A robot's cast base is closed from below by a flat steel cover, 362 mm across and 3 mm thick, and this piece seals the joint. The cover lies in a round recess of 364 mm, 8 mm deep, about an opening of 332 mm. Twelve M5 screws on a 348 mm circle, the first at 15° from the forward axis, pull it up. Coolant runs over the floor outside, and old grease may drip inside. The cover comes off for cable work. 400 are needed a year.

The screws stand 91 mm apart under a thin cover, so the seal must close at low pressure. A soft flat ring does that. I take NBR, which stands grease and coolant, in 1.5 mm sheet; squeezed to 1.2 mm it is compressed by 20 %.

The ring is 362 mm outside, like the cover, so it drops into the recess with 1 mm to spare all round. Inside it is 334 mm, 1 mm back from the opening's edge, so it doesn't hang into the room. The band is then 14 mm wide, and the 5.5 mm screw holes leave 4.25 mm of rubber on either side. A steel-rule die cuts outline and holes in one stroke, and needs little outlay for 400 a year.

The part in FreeCAD (millimetres):

```python
"""Bottom gasket."""

import math
import FreeCAD as App
import Part
from FreeCAD import Vector

GASKET_SHEET = 1.5
CLEAR = {3: 3.4, 4: 4.5, 5: 5.5, 6: 6.6, 8: 9, 10: 11, 12: 13.5}


def polar(r, angle):
    return Vector(r * math.cos(math.radians(angle)), r * math.sin(math.radians(angle)), 0)


def ring(d, count, start=0):
    return [polar(d / 2, start + 360 * k / count) for k in range(count)]


DRUM_BORE = 166
FLOOR_RECESS = (364, 8)
FLOOR_SCREWS = ring(348, 12, 15)

blank = Part.makeCylinder((FLOOR_RECESS[0] - 2) / 2, GASKET_SHEET)
cutouts = [Part.makeCylinder(CLEAR[5] / 2, GASKET_SHEET + 2, p - Vector(0, 0, 1)) for p in FLOOR_SCREWS]
cutouts.append(Part.makeCylinder(DRUM_BORE + 1, GASKET_SHEET + 2, Vector(0, 0, -1)))

result = blank.cut(cutouts)
Part.show(result)
```
